- This plate stands across a float's hull, between the roof of a sonar recess and the deck. It ties the deck down and lets the leads through.
- Datum: z up from the keel, y from the centreline.
- Recess roof, top face: z 137.5. Deck, underside: z 189.5.
- Hull sides: inner faces at y ±171 at the roof, flaring out 20°. At the top each side turns inward over a 6 mm inside radius into a 2.5 mm lip under the deck, whose edge lies at y ±170.4.
- Leads: nine on each side of the hull, up to 5 mm thick. They must not chafe.
- Leak water on the roof must be able to pass.
- Load: the deck pulls up with about 1 kN in a 15 kPa pressure test.
- Quantity: five a year.

The plate works in tension between roof and deck. Across the two lead holes about 290 mm of width is left, so 1,000 / (290 × 2.5) gives 1.4 MPa. Strength doesn't set the thickness. I use the hull's 2.5 mm 5052-H32, which welds to its neighbours without a step in heat.

It is laser-cut flat. The outline follows the flared sides and the rounded gunwale with 0.03 mm to spare, and steps up between the two lips to reach the deck itself, where it must hold.

Two 34 mm holes at y ±70 take bought rubber grommets with a 28 mm bore, enough for nine leads in a ring. They sit at mid-height, z 163.5, which leaves 9 mm of plate above and below. A 6 mm radius notch at the middle of the bottom edge drains the roof.

CAD program (build123d, mm):

```python
"""Aft bulkhead. Stands on the sonar recess's roof and holds down the deck against pressure in the hull"""

import math
from build123d import *

def sin(degrees):
    return math.sin(math.radians(degrees))


def cos(degrees):
    return math.cos(math.radians(degrees))


def tan(degrees):
    return math.tan(math.radians(degrees))


SIDES = (-1, 1)  # port, starboard
SKIN = 2.5
CLINCH = {4: (5.4, 7.9), 5: (6.4, 8.7)}  # shank and body of a self-clinching nut
HULL_BEND_R = 6
DEADRISE = 10
FLARE = 20
CHINE_Y, GUNWALE_Z, GUNWALE_W = 132, 189.5, 10
CHINE_Z = CHINE_Y * tan(DEADRISE)
CHINE_BEND, GUNWALE_BEND = 90 - FLARE - DEADRISE, 90 + FLARE
CHINE_RUN = (HULL_BEND_R + SKIN) * tan(CHINE_BEND / 2)
GUNWALE_RUN = (HULL_BEND_R + SKIN) * tan(GUNWALE_BEND / 2)
CURL_Y = CHINE_Y + (GUNWALE_Z - CHINE_Z) * tan(FLARE) - GUNWALE_RUN
ROOF_Z = 135
FIT = 0.03  # between panels in the welding jig
DUCT_Y = 70
DUCT_Z = 163.5
DUCT_D = 34
LIMBER_R = 6
INERTIAL_Z = 125


def profile(plane, points):
    """A sketch of straight lines; a point's third number rounds that corner."""
    with BuildSketch() as sketch:
        Polygon(*[p[:2] for p in points], align=None)
        for p in points:
            if len(p) > 2:
                fillet(sketch.vertices().sort_by_distance((*p[:2], 0))[0], p[2])
    return plane * sketch.sketch


def panel(plane, points, t):
    """A flat of sheet that lies on the plane."""
    with BuildPart() as flat:
        extrude(profile(plane, points), amount=t, dir=plane.z_dir)
    return flat.part


def both_sides(half):
    """An outline that is symmetric about its second axis, from its right half."""
    return half + [(-p[0], *p[1:]) for p in reversed(half) if p[0]]


def hull_section(floor_z=None, lift=0):
    """The right half of the hull's inside as (y, z), from the keel or from a floor up to the deck; the top is lowered by lift."""
    centre = (CHINE_Y + CHINE_RUN * sin(FLARE) - (HULL_BEND_R + SKIN) * cos(FLARE), CHINE_Z + CHINE_RUN * cos(FLARE) + (HULL_BEND_R + SKIN) * sin(FLARE))
    r, curl_z, lip_y = HULL_BEND_R - FIT, GUNWALE_Z - SKIN - HULL_BEND_R, CURL_Y - GUNWALE_W - 0.3
    chine = [(centre[0] + r * cos(a), centre[1] + r * sin(a)) for a in (DEADRISE - 90, -FLARE - CHINE_BEND / 2, -FLARE)]
    low = [(chine[2][0] + (floor_z - chine[2][1]) * tan(FLARE), floor_z)] if floor_z else [(0, (SKIN + FIT) / cos(DEADRISE)), *chine]
    curl = [(CURL_Y + r * cos(a), curl_z + r * sin(a) - (lift if a > 0 else 0)) for a in (-FLARE, 20, 55, 90)]
    return low + curl + [(lip_y, curl[-1][1]), (lip_y, GUNWALE_Z - lift)]


floor_z = ROOF_Z + SKIN
nuts = ()

with BuildPart() as plate:
    add(panel(Plane.YZ, both_sides(hull_section(floor_z)), SKIN))
    with BuildSketch(Plane.YZ):
        with Locations([(s * DUCT_Y, DUCT_Z) for s in SIDES]):
            Circle(DUCT_D / 2)
        with Locations((0, floor_z)):
            Circle(LIMBER_R)
        for y in nuts:
            with Locations((y, INERTIAL_Z)):
                Circle(CLINCH[4][0] / 2)
    extrude(amount=SKIN, mode=Mode.SUBTRACT)

result = plate.part
```
